- Outboard half of a track sprocket, bolted to a driven inner half and turning with it.
- Datum: the flat seat between the halves, z outward; angles from a tooth's centre.
- Inner half: three holes, 2.2 mm across, at radius 10.5 and 18, 144 and 252 degrees. The teeth of both halves must line up, and wrong assembly must be impossible.
- On the axis: an M4 cap screw, head 7 mm across and 4 mm high, 16 mm long, into a thread that starts at z = -2 and is 13.5 mm deep.
- Track: 8.2 mm pitch, 20 links a turn, 3.2 mm hinge bars. Its tooth windows run from z = 11 to 14.5; the teeth must guide it sideways with about 0.5 mm of float.
- Track horns reach in to radius 19.8 between z = 2.9 and 5.7.
- Stall torque 0.6 N m; 4,000 a year.

The teeth must stand 11 mm or more out from the seat, with free space for the horns between. A narrow drum of 11 mm radius rises from the seat, well inside the horns, and ten spokes 1.8 mm wide lead from its hub to the tooth ring.

The teeth are 2.5 mm thick, from z = 11.5 to 14, which leaves 0.5 mm on each side in the windows. Their tips are bevelled to lead the links on.

Three cast pegs, 2 mm across and 3 mm long, fit the inner half's holes. They stand 7, 6 and 7 teeth apart, so the halves go together in one position only.

The M4 head sits in a recess on a 2 mm floor, giving the screw 12 mm of thread.

It is a zinc die casting, parted along the spokes and the tooth ring. Spokes, ring bore and hub rim have 2 degrees of draft both ways, and the drum is cored to keep its walls even. The axial sprue is drilled out with the screw hole.

CAD program (FreeCAD, mm):

```python
"""Outer sprocket. z points outward, but the seat between the halves lies at z = 17 (SEAM), so heights here are 17 mm more than from the seat."""

from math import cos, radians, sin, tan

import FreeCAD as App
import Part
from FreeCAD import Vector

PITCH = 8.2
TEETH, TIP_R, GULLET_R, FLANK = 20, 27.7, 1.7, 40
OUTER_TOOTH_T = 2.5
TIP_BEVEL = 0.5
STEP = 360 / TEETH
PITCH_R = PITCH / 2 / sin(radians(STEP / 2))
BAND_RI, BAND_RO, BAND_H = 19.5, 22.5, 0.6
SEAM = 17
HUB_FACE = 28
OUTER_FACE = 31
WALL = 2
HUB_R, DRUM_R, RECESS_D, SPOKES, SPOKE_W = 12, 11, 11.5, 10, 1.8
HUB_PARTING, RING_PARTING, SPOKE_DRAFT = HUB_FACE - 0.9, OUTER_FACE - OUTER_TOOTH_T / 2, 2  # the die parts on a slope between these heights
PEG_R = 10.5
PEG_D = 2
PEG_L = 3
PEGS = [tooth * STEP for tooth in (1, 8, 14)]  # 7, 6 and 7 teeth apart: the halves fit only with their teeth in line
M4_CLEAR = 4.5

ORIGIN, X_AXIS, Z_AXIS = Vector(0, 0, 0), Vector(1, 0, 0), Vector(0, 0, 1)


def turned(shape, angles):
    """Copies of the shape, turned about the z axis."""
    return [shape.rotated(ORIGIN, Z_AXIS, angle) for angle in angles]


def revolved(points):
    """Solid of revolution about the z axis from a closed (r, z) outline."""
    outline = [Vector(r, 0, z) for r, z in points]
    return Part.Face(Part.makePolygon(outline + outline[:1])).revolve(ORIGIN, Z_AXIS, 360)


def make_tooth_ring(thickness):
    """Teeth from z = 0 up, with a band of cast studs on their underside."""
    x, y = -GULLET_R * sin(radians(FLANK)), GULLET_R * cos(radians(FLANK))
    rise = 3.5 * tan(radians(FLANK))
    a, b = Vector(x, -y, 0), Vector(x + 3.5, -y - rise, 0)
    c, d = Vector(x + 3.5, y + rise, 0), Vector(x, y, 0)
    outline = Part.Wire([
        Part.LineSegment(a, b).toShape(),
        Part.LineSegment(b, c).toShape(),
        Part.LineSegment(c, d).toShape(),
        Part.Arc(d, Vector(-GULLET_R, 0, 0), a).toShape(),
    ])
    gullet = Part.Face(outline).extrude(Vector(0, 0, thickness)).translated(Vector(PITCH_R, 0, 0))
    gullets = turned(gullet, [(i + 0.5) * STEP for i in range(TEETH)])
    stud = Part.makeCone(0.4, 0.6, 0.4, Vector((BAND_RI + BAND_RO) / 2, 0, -BAND_H - 0.4))
    studs = turned(stud, [i * STEP for i in range(TEETH)])
    band = Part.makeCylinder(BAND_RO, BAND_H, Vector(0, 0, -BAND_H))
    blank = revolved([(0, 0), (PITCH_R, 0), (TIP_R, TIP_BEVEL), (TIP_R, thickness - TIP_BEVEL), (PITCH_R, thickness), (0, thickness)])
    return blank.cut(gullets).multiFuse([band] + studs).removeSplitter()


under, recess, lean = HUB_FACE - WALL, RECESS_D / 2, tan(radians(SPOKE_DRAFT))

# Spokes, the ring's bore and the hub's rim are drafted both ways from the parting
top_in, top_out = Vector(HUB_R - 0.5, -SPOKE_W, HUB_FACE - 0.3), Vector(BAND_RI + 0.5, -SPOKE_W, OUTER_FACE)
low_out, low_in = Vector(BAND_RI + 0.5, -SPOKE_W, OUTER_FACE - 1.8), Vector(HUB_R - 0.5, -SPOKE_W, under + 0.1)
spoke_side = Part.Face(Part.Wire([
    Part.Arc(top_in, Vector(15.5, -SPOKE_W, OUTER_FACE - 1), top_out).toShape(),
    Part.LineSegment(top_out, low_out).toShape(),
    Part.Arc(low_out, Vector(15.5, -SPOKE_W, OUTER_FACE - 2.8), low_in).toShape(),
    Part.LineSegment(low_in, top_in).toShape(),
])).extrude(Vector(0, 2 * SPOKE_W, 0))

along = Vector(BAND_RI - HUB_R, 0, RING_PARTING - HUB_PARTING).normalize()
up = Vector(HUB_PARTING - RING_PARTING, 0, BAND_RI - HUB_R).normalize()
start = Vector(HUB_R, 0, HUB_PARTING) - along * HUB_R
wide, narrow = SPOKE_W / 2, SPOKE_W / 2 - WALL * lean
section = [
    start + Vector(0, y, 0) + up * h
    for y, h in [(wide, 0), (narrow, WALL), (-narrow, WALL), (-wide, 0), (-narrow, -WALL), (narrow, -WALL)]
]
spoke_bar = Part.Face(Part.makePolygon(section + section[:1])).extrude(along * (2 * HUB_R))
spoke = spoke_bar.common(spoke_side).Solids[0]
curved = [edge for edge in spoke.Edges if not isinstance(edge.Curve, Part.Line)]
top_edges = sorted(curved, key=lambda edge: edge.CenterOfMass.z)[-2:]
spoke = spoke.makeFillet(0.6, top_edges)
spokes = turned(spoke, [STEP + i * 360 / SPOKES for i in range(SPOKES)])

bore = revolved([
    (0, RING_PARTING - WALL), (BAND_RI + WALL * lean, RING_PARTING - WALL), (BAND_RI, RING_PARTING),
    (BAND_RI + WALL * lean, RING_PARTING + WALL), (0, RING_PARTING + WALL),
])

# Cored drum round the recess for the axial screw
drum = revolved([
    (M4_CLEAR / 2, SEAM), (6.8, SEAM), (7.1, under), (9.1, under), (9.4, SEAM), (DRUM_R - 0.2, SEAM), (DRUM_R, under),
    (HUB_R - lean, under), (HUB_R, HUB_PARTING), (HUB_R - lean, HUB_FACE),
    (recess + 1.2, HUB_FACE), (recess + 1, HUB_FACE + 0.6), (recess, HUB_FACE + 0.6),
    (recess - 0.3, SEAM + WALL), (M4_CLEAR / 2, SEAM + WALL),
])
drum = drum.makeFillet(0.3, [
    edge for edge in drum.Edges
    if isinstance(edge.Curve, Part.Circle) and 4 < edge.Curve.Radius < 10 and edge.Curve.Center.z > SEAM + 1
])

# The bosses start inside the drum's wall
boss = Part.makeCone(1.1, 1.4, under - SEAM, Vector(PEG_R, 0, SEAM))
boss = boss.cut(Part.makeCylinder(PEG_R - 0.5, under - SEAM, Vector(0, 0, SEAM)))
bosses = turned(boss, [turn + peg for turn in (0, 180) for peg in PEGS])
peg_pin = Part.makeCone(PEG_D / 2 - 0.1, PEG_D / 2, PEG_L, Vector(PEG_R, 0, SEAM - PEG_L))
pins = turned(peg_pin, PEGS)

ring = make_tooth_ring(OUTER_TOOTH_T).rotated(ORIGIN, X_AXIS, 180).translated(Vector(0, 0, OUTER_FACE))
half = ring.cut(bore).multiFuse([drum] + spokes + bosses + pins).removeSplitter()

result = half
Part.show(result)
```
